- Closes a robot's forearm and joins it to the elbow's shaft.
- Datum: the elbow's axis, x toward the wrist, z across.
- Forearm's open side: ±44 mm high from x −58 to −10, tapering to ±30 at x 145, the rear end bulged by 12 mm. M3 threads at (−59, ±28) and (140, ±25).
- Shaft: 28.66 mm spigot, with a 54 mm flange on the inside and four M5 screws at radius 19.5, at 45°.
- A 5 mm stop pin at (−26, 0) points to the upper arm, which passes 2 mm away.
- A terminal block inside takes M3 screws at (−42, ±22).
- Torque: 9.5 N m rated, 19 N m peak.
- 2 a year.

All of the elbow's torque passes through this plate, and the upper arm sweeps past it at 2 mm. So it must hold threads, and nothing may stand out on its outside but the shaft and the stop pin.

I make it 6 mm thick in 6061-T6. That gives the M5 screws about six threads; at 19 N m each carries 19 / 0.0195 / 4 = 244 N. The shaft's screws come from inside, and the lid's own M3 screws are countersunk, so no head stands in the gap.

A 28.7 mm bore centres the shaft, which leaves the screws free of locating it. The stop pin's hole is reamed through the full 6 mm, to hold the pin square when the joint runs into its end.

The outline follows the forearm and is laser-cut. The bore and holes are then cut on the mill.

The model, in CadQuery:

```python
"""Fore lid."""

import math
import cadquery as cq

SIDES = (-1, 1)
CLEARANCE = {2: 2.4, 2.5: 2.9, 3: 3.4, 4: 4.5, 5: 5.5, 6: 6.6, 8: 9}
LEAD_IN = 0.5
STOP_PIN = (5, 10)
ELBOW_STOP_R = 26
FORE_T = 54
FORE_LID = 6
FORE_REAR, FORE_BULGE, FORE_HALF, FORE_KNEE, FORE_FRONT, FORE_TIP = -58, 12, 44, -10, 145, 30
SHAFT_BOLT_R = 19.5
B6805 = (25, 37, 7)


def ring_d(bearing):
    """The inner ring's outside: the largest shoulder that a shaft may have."""
    return round(bearing[0] + 0.32 * (bearing[1] - bearing[0]) - 0.15, 1)


SHAFT_PILOT = ring_d(B6805)
FORE_FACE = FORE_T / 2
FORE_SEAM = FORE_LID - FORE_FACE

# The knees are rounded with a radius of 100
KNEE_ANGLE = math.atan2(FORE_HALF - FORE_TIP, FORE_FRONT - FORE_KNEE)
KNEE_RUN = 100 * math.tan(KNEE_ANGLE / 2)
KNEE_START = FORE_KNEE - KNEE_RUN
KNEE_END = (FORE_KNEE + KNEE_RUN * math.cos(KNEE_ANGLE), FORE_HALF - KNEE_RUN * math.sin(KNEE_ANGLE))

FORE_LID_AT = [(x, s * z) for x, z in ((FORE_REAR - 1, 28), (FORE_FRONT - 5, FORE_TIP - 5)) for s in SIDES]
TERMINAL_X = -42

lid = (
    cq.Workplane("XZ", origin=(0, FORE_SEAM, 0))
    .moveTo(FORE_REAR, -FORE_HALF)
    .lineTo(KNEE_START, -FORE_HALF)
    .tangentArcPoint((KNEE_END[0], -KNEE_END[1]), relative=False)
    .lineTo(FORE_FRONT, -FORE_TIP)
    .lineTo(FORE_FRONT, FORE_TIP)
    .lineTo(*KNEE_END)
    .tangentArcPoint((KNEE_START, FORE_HALF), relative=False)
    .lineTo(FORE_REAR, FORE_HALF)
    .threePointArc((FORE_REAR - FORE_BULGE, 0), (FORE_REAR, -FORE_HALF))
    .close()
    .extrude(FORE_LID)
    .edges("|Y")
    .edges("<X or >X")
    .fillet(3)
)

# Shaft pilot, with its lead-in at the seam
lid = (
    lid.faces("<Y")
    .workplane(origin=(0, -FORE_FACE, 0))
    .hole(SHAFT_PILOT)
    .faces(">Y")
    .edges(cq.selectors.NearestToPointSelector((0, FORE_SEAM, 0)))
    .chamfer(LEAD_IN)
)

# Lid screws, elbow stop pin, shaft screws and terminal screws
lid = (
    lid.faces("<Y")
    .workplane(origin=(0, -FORE_FACE, 0))
    .pushPoints(FORE_LID_AT)
    .cskHole(CLEARANCE[3], 2.24 * 3, 90)  # ISO 10642 head
    .pushPoints([(-ELBOW_STOP_R, 0)])
    .hole(STOP_PIN[0])
    .polarArray(SHAFT_BOLT_R, 45, 360, 4)
    .hole(5)
    .pushPoints([(TERMINAL_X, s * 22) for s in SIDES])
    .hole(3)
)

result = lid
```
